- Carries the battery in a humanoid robot's torso and ties the torso's front and back plates together.
- Datum: the robot's middle, y backward, z up from the battery's underside.
- The plates' inner faces stand at y ±42. Each has two holes for M4 screws at x ±60, z −4.
- Battery: 4.6 kg, 150 wide, y −40 to 66; it slides in from the back.
- Its connector sits on the shelf at the front, with two M4 screws at x ±29, y −36. Thick leads leave it downward at y −25, between x −12 and 16.
- Cables rise past both ends from x ±81 outward, and others run beneath, from z −11 down.
- Shocks of 5 g when the robot steps or is set down.
- Dry, indoors. 50 a year.

The shelf is a frame 148 by 84 mm and 8 mm thick. Its long edges bear on the two torso plates, so its width sets their distance. Each edge has two M4 threads. In 8 mm of thickness they keep 2 mm of metal above and below, and the shelf still ends 3 mm above the cables.

A window of 104 by 60 mm lets the connector's leads drop straight through and saves weight. It leaves rails 12 mm wide, and the front one takes the connector's M4 threads.

At 5 g the battery presses with 226 N. Its middle lies at y 13, nearer the back rail, which takes 68% of that, or 154 N. Spread over the 120 mm between screws, this gives 18 MPa. So 6061 is ample.

The ends stop at x ±74, 7 mm short of the rising cables. I mill it from a block, because the edge threads need a machine set-up anyway.

The part in build123d (millimetres):

```python
"""Battery shelf. The battery's underside, z 0 in the brief, is z = 1128 here."""

import math
from dataclasses import dataclass
from build123d import *

X, Y, Z = Vector(1, 0, 0), Vector(0, 1, 0), Vector(0, 0, 1)


def polar(radius, angle):
    return radius * math.cos(math.radians(angle)), radius * math.sin(math.radians(angle))


WAIST_Z = 1047
SHOULDER_X, SHOULDER_Z, SHOULDER_TILT = 195, 1400, 20
SHOULDER_REACH = 52
NECK_Z = 1525
METRIC = {2: (0.4, 2.4, 3.8, 1.3, 4.3), 2.5: (0.45, 2.9, 4.5, 1.6, 5.2), 3: (0.5, 3.4, 5.5, 2, 6.5), 4: (0.7, 4.5, 7, 2.8, 7.6),
          5: (0.8, 5.5, 8.5, 3.5, 9.2), 6: (1, 6.6, 10, 4, 11), 8: (1.25, 9, 13, 5, 14), 10: (1.5, 11, 16, 6, 17)}
LENGTHS = (4, 5, 6, 8, 10, 12, 14, 16, 18, 20, 22, 25, 30, 35, 40, 45, 50, 55)
TAPPING_L = 13
TAPPING_PILOT = 2.3
SNUG = 0.02  # on diameter: play of a gear's pilot, and of a bearing ring that slides or is bonded


@dataclass(frozen=True)
class Connector:
    name: str
    w: float
    length: float
    socket_h: float
    plug_h: float
    amps: int  # for good; twice that for ten seconds


@dataclass(frozen=True)
class Board:
    name: str
    d: float
    bore: float  # for the cable tube
    pcd: float  # two M2.5
    plug: Connector
    socket_r: float
    t: float = 1.6
    film: float = 0.5
    room: float = 4  # for its parts
    lid: float = 3.9

    screws = property(lambda b: bolt_circle(b.pcd, 2, 0, 90))
    pilot = property(lambda b: b.d + 1)  # centres the cover on the motor housing
    window_r = property(lambda b: b.socket_r - b.plug.w / 2 - 1)
    leads = property(lambda b: Vector(*polar(b.d / 2 - 6.5, 135)))  # where phases and brake come up
    brake_leads = property(lambda b: b.leads - X * 2.6)


@dataclass(frozen=True)
class Bearing:
    name: str
    bore: float
    d: float
    w: float
    grams: float = 0

    seat = property(lambda b: b.d + SNUG)


@dataclass(frozen=True)
class Spindle:
    """What two or three sizes of drive share along their axis."""
    name: str
    front: Bearing
    rear: Bearing
    neck: float  # passes the reducer's output
    seat: float  # of the wave generator or sun, and of the brake disc
    tube_d: float
    pilot: float  # on the output face

    land = property(lambda s: s.seat + 2)  # under the shaft seal
    tube_bore = property(lambda s: s.tube_d - 1)
    thread = property(lambda s: s.rear.bore - 1)  # for the rotor's encoder hub


@dataclass(frozen=True)
class WaveSet:
    """The faces of a strain wave cup set as it is sold; its wave generator is the rigid plug, bored for the shaft."""
    name: str
    boss_d: float
    boss_t: float
    wall: float  # of the cup and its diaphragm
    od: float  # of the circular spline, which has twelve holes
    pcd: float
    m: float


@dataclass(frozen=True)
class Drive:
    name: str
    spindle: Spindle
    board: Board
    rating: tuple  # N m for good (motor x ratio x 0.7 strain wave, 0.93 planetary) and for a moment, degrees a second
    hub_d: float
    hub_t: float
    out_pcd: float
    out_m: float
    dowel: float
    gear_pcd: float
    gear_m: float
    gear_count: int
    gear_pilot: float  # bore of the flexspline or carrier
    roller: tuple  # crossed roller bearing: bore, outside, width, rollers' circle, grams
    ratio: int
    wave: WaveSet  # None for a planetary set
    gear_d: float
    gear_l: float
    gear_grams: float
    ring_t: float
    od: float
    pcd: float
    m: float
    tie: tuple  # two screws that keep a loose drive together: size, length, bite
    body_d: float
    flange_t: float
    motor: tuple  # stator outside, stack, length over windings, stator bore, rotor bore, bare rim, N m, grams
    brake: tuple  # diameter, length, N m, grams
    nose: tuple = None  # diameter and end of a slim front, where the drive is mounted from the front
    sunk: float = 1.5  # how far the clamp ring or planet carrier reaches into the output bearing
    coil_gap: float = 2  # from the reducer to the windings
    dowel_l: float = 6

    gear_z = property(lambda d: d.hub_t + d.roller[2])
    base_z = property(lambda d: d.gear_z - d.sunk)  # where the hub ends
    cup_z = property(lambda d: d.gear_z + CLAMP_T + CLAMP_LAND if d.wave else d.gear_z)
    front_z = property(lambda d: d.base_z + (-GEAR_GAP if d.wave else PILOT_H) - d.spindle.front.w)  # the rotor's floating bearing
    motor_z = property(lambda d: d.cup_z + d.gear_l)
    teeth_end = property(lambda d: d.motor_z - GEAR_GAP)
    input_z = property(lambda d: d.teeth_end - (d.ring_t if d.wave else PLANET_WIDTHS[1]))
    ring_z = property(lambda d: d.motor_z - d.ring_t)
    joint_z = property(lambda d: d.ring_z - 2.5 * d.wave.m if d.wave else d.ring_z)  # where the bearing housing ends
    flange_z = property(lambda d: d.motor_z + GREASE_WALL_T if d.wave else d.motor_z)  # where the motor housing seats
    flange_d = property(lambda d: d.od + 2 if d.wave else d.od)
    mount_z = property(lambda d: d.motor_z + d.flange_t)
    grease_wall_d = property(lambda d: d.wave.od if d.wave else round(d.gear_d) + 6)
    overhang = property(lambda d: (d.motor[2] - d.motor[1]) / 2)
    stack_z = property(lambda d: d.motor_z + d.overhang + d.coil_gap)
    rotor_z = property(lambda d: d.stack_z - 1)
    wall_z = property(lambda d: max(d.stack_z + d.motor[1] + d.overhang + 1, d.rotor_z + DRUM_W + 0.5 + d.brake[1]))
    bearing_end = property(lambda d: d.wall_z + d.spindle.rear.w)
    back_z = property(lambda d: d.bearing_end + MAGNET_FOOT + MAGNET_T + READ_H - d.board.film)
    board_top = property(lambda d: d.back_z + d.board.film + d.board.t)
    tube_end = property(lambda d: d.board_top + READ_H + TUBE_GRIP)
    length = property(lambda d: d.board_top + d.board.room + d.board.lid)
    dowel_depth = property(lambda d: d.dowel_l / 2 + 2)
    dowels = property(lambda d: bolt_circle(d.out_pcd, 1, 0) if d.wave else bolt_circle(d.out_pcd + 2, DRIVE_SCREWS, 0))


TRUNK_PLUG = Connector("Trunk", 5.6, 12, 4.2, 3.6, 15)
SMALL_BOARD = Board("Small", 51, 8, 43, TRUNK_PLUG, 21.2)
SLIM = Spindle("Small", Bearing("sealed ball bearing MR128", 8, 12, 3.5, 1), Bearing("sealed ball bearing 6700", 10, 15, 4, 1.9), neck=8.8, seat=12, tube_d=6, pilot=14)
SHOULDER = Drive("Shoulder drive", SLIM, SMALL_BOARD, (34, 80, 240), hub_d=51, hub_t=5, out_pcd=45, out_m=3, dowel=2, gear_pcd=24, gear_m=4, gear_count=9, gear_pilot=16,
                 roller=(40, 65, 10, 52, 160), ratio=100, wave=WaveSet("short cup set 20", 32, 2, 0.3, 70, 62, 3), gear_d=50.8, gear_l=14, gear_grams=130, ring_t=6,
                 od=80, pcd=75, m=3, tie=(2, 20, 3), body_d=65, flange_t=5, motor=(60, 10, 19, 43, 36, 1.8, 0.5, 194), brake=(35, 14, 0.4, 72), coil_gap=4)
DRIVE_SCREWS = 6
PLANET_WIDTHS = (9, 4)
GEAR_GAP = 0.5
PILOT_H = 2
DRUM_W = 4
CLAMP_T = 1.5
CLAMP_LAND = 0.5
GREASE_WALL_T = 1.2
MAGNET_T = 1.2
MAGNET_FOOT = 1.5
READ_H = 1.4
TUBE_GRIP = 4.1


@dataclass(frozen=True)
class Servo:
    """Bought hollow-shaft servo actuator, laid out like a drive, with four M3 in each end."""
    name: str
    d: float
    length: float
    hub_d: float
    out_pcd: float
    pcd: float
    ratio: int
    rating: tuple
    grams: float
    back_pilot: float
    pilot: float = 13
    pilot_h: float = 1.5
    bore: float = 7


TWIST_SERVO = Servo("Twist servo", 52, 50, 36, 26, 42, 50, (7, 18, 720), 330, 20)
FRAME_HALF, FRAME_T = 42, 5
BASE_T = 12
SHELF_Z = 1120
SHELF_HALF = 74
SHELF_T = 8
DECK_T = 8
SHOULDER_RING_T = 10
BATTERY_Z = SHELF_Z + SHELF_T
DOCK_HALF = 22
FORK_H = 90
DECK_Z = NECK_Z - FORK_H - TWIST_SERVO.length - DECK_T
POST_D = 9.5
SHOULDER_FRAME = Pos(SHOULDER_X, 0, SHOULDER_Z) * Rot(0, -SHOULDER_TILT, 0)
ADD = Mode.ADD
CUT = Mode.SUBTRACT
FAR = 400  # past any piece


def across(axis, at):
    """The sketch plane square to an axis: (y, z) on x, (x, z) on y, (x, y) on z."""
    return {"x": Plane.YZ.offset(at), "y": Plane.XZ.offset(-at), "z": Plane.XY.offset(at)}[axis]


def bolt_circle(pcd, count, z, start=0):
    return [Vector(*polar(pcd / 2, start + 360 * k / count), z) for k in range(count)]


def pair(*points):
    return [Vector(s * x, y, z) for x, y, z in points for s in (1, -1)]


def image(v):
    return Vector(-v.X, v.Y, v.Z)


def spot(at, point):
    return (at * Pos(Vector(point))).position


def heading(at, way):
    return spot(at, way) - at.position


def chain(bends):
    """A closed wire through bends (start, middle, end), joined by straight lines."""
    edges = []
    for (a, mid, b), following in zip(bends, bends[1:] + bends[:1]):
        if (b - a).length > 1e-6:
            edges.append(Edge.make_three_point_arc(a, mid, b))
        if (following[0] - b).length > 1e-6:
            edges.append(Edge.make_line(b, following[0]))
    return Wire(edges)


def outline(corners):
    """A closed outline through corners (u, v) or (u, v, radius)."""
    bends, points = [], [Vector(*c[:2]) for c in corners]
    for k, (c, p) in enumerate(zip(corners, points)):
        a, b = (points[k - 1] - p).normalized(), (points[(k + 1) % len(points)] - p).normalized()
        if len(c) < 3:
            bends.append((p, p, p))
            continue
        half = math.radians(a.get_angle(b)) / 2
        bends.append((p + a * (c[2] / math.tan(half)), p + (a + b).normalized() * (c[2] / math.sin(half) - c[2]), p + b * (c[2] / math.tan(half))))
    return chain(bends)


def oblong(u0, u1, v0, v1, radius=0):
    return outline([(u, v, radius) if radius else (u, v) for u, v in ((u0, v0), (u1, v0), (u1, v1), (u0, v1))])


def slab(axis, low, high, wire, mode=ADD):
    """Extrudes an outline along an axis."""
    extrude(across(axis, low) * Face(wire), high - low, dir={"x": X, "y": Y, "z": Z}[axis], mode=mode)


def bosses(points, way, d, length, mode=ADD):
    with Locations(*[Plane(Vector(p), z_dir=way).location for p in points]):
        Cylinder(d / 2, length, align=(Align.CENTER, Align.CENTER, Align.MIN), mode=mode)


def holes(points, way, d, depth):
    bosses(points, way, d, depth, CUT)


def blind_threads(points, way, m, depth):
    holes(points, way, m, depth)
    holes(points, way, m - METRIC[m][0], depth + 2 * METRIC[m][0])


@dataclass
class Screws:
    """A set of like screws: where their heads bear, the way they point, what they pass, and how far they may bite."""
    m: float
    seats: list
    way: Vector
    grip: float
    bite: float
    sink: float = 0
    kind: str = "ISO4762"

    length = property(lambda s: TAPPING_L if s.kind == "TAPPING" else max(n for n in LENGTHS if n <= s.grip + s.bite + 1e-6))
    mouths = property(lambda s: [Vector(p) + s.way * s.grip for p in s.seats])
    name = property(lambda s: {"ISO4762": f"Screw M{s.m}x{s.length}", "DIN7984": f"Low screw M{s.m}x{s.length}", "TAPPING": "Shell screw"}[s.kind])

    def at(self, place):
        return Screws(self.m, [spot(place, p) for p in self.seats], heading(place, self.way), self.grip, self.bite, self.sink, self.kind)

    def mirrored(self):
        return Screws(self.m, [image(p) for p in self.seats], image(self.way), self.grip, self.bite, self.sink, self.kind)

    def clear(self):
        """Clearance holes and counterbores."""
        holes(self.seats, self.way, METRIC[self.m][1], self.grip)
        if self.sink:
            holes(self.seats, -self.way, METRIC[self.m][4], self.sink)

    def tap(self, through=0):
        if self.kind == "TAPPING":
            holes(self.mouths, self.way, TAPPING_PILOT, self.length - self.grip + 1)
        elif through:
            holes(self.mouths, self.way, self.m, through)
        else:
            blind_threads(self.mouths, self.way, self.m, self.length - self.grip + 2 * METRIC[self.m][0])

    def posts(self, behind=FAR, ahead=0):
        """Pillars in a shell, which run from the joint face to its wall."""
        return [Solid.make_cylinder(POST_D / 2, behind + ahead, Plane(p - self.way * behind, z_dir=self.way)) for p in self.mouths]


PLATE_FACE = FRAME_HALF + FRAME_T
DOCK_SCREWS = Screws(4, pair((DOCK_HALF + 7, 6 - FRAME_HALF, BATTERY_Z + 3)), -Z, 3, 7)
CROSS_MEMBERS = {"base": pair((18, 0, WAIST_Z + BASE_T / 2), (52, 0, WAIST_Z + BASE_T / 2)), "shelf": pair((60, 0, SHELF_Z + SHELF_T / 2)), "deck": pair((36, 0, DECK_Z + DECK_T / 2)),
                 "shoulder": [spot(SHOULDER_FRAME, (-SHOULDER_REACH - SHOULDER.mount_z - SHOULDER_RING_T / 2, 0, z)) for z in (-14, -6, 6, 14)]}


def plate_screws(member, side):
    """Through the front (-1) or back (+1) torso plate into the edge of a cross member."""
    return Screws(4, [p + Y * side * PLATE_FACE for p in CROSS_MEMBERS[member]], Y * -side, FRAME_T, 7)


with BuildPart() as shelf:
    slab("z", SHELF_Z, BATTERY_Z, oblong(-SHELF_HALF, SHELF_HALF, -FRAME_HALF, FRAME_HALF, 2))
    slab("z", SHELF_Z, BATTERY_Z, oblong(-52, 52, -30, 30, 9), CUT)
    DOCK_SCREWS.tap(SHELF_T)
    for side in (1, -1):
        plate_screws("shelf", side).tap()

result = shelf.part
```
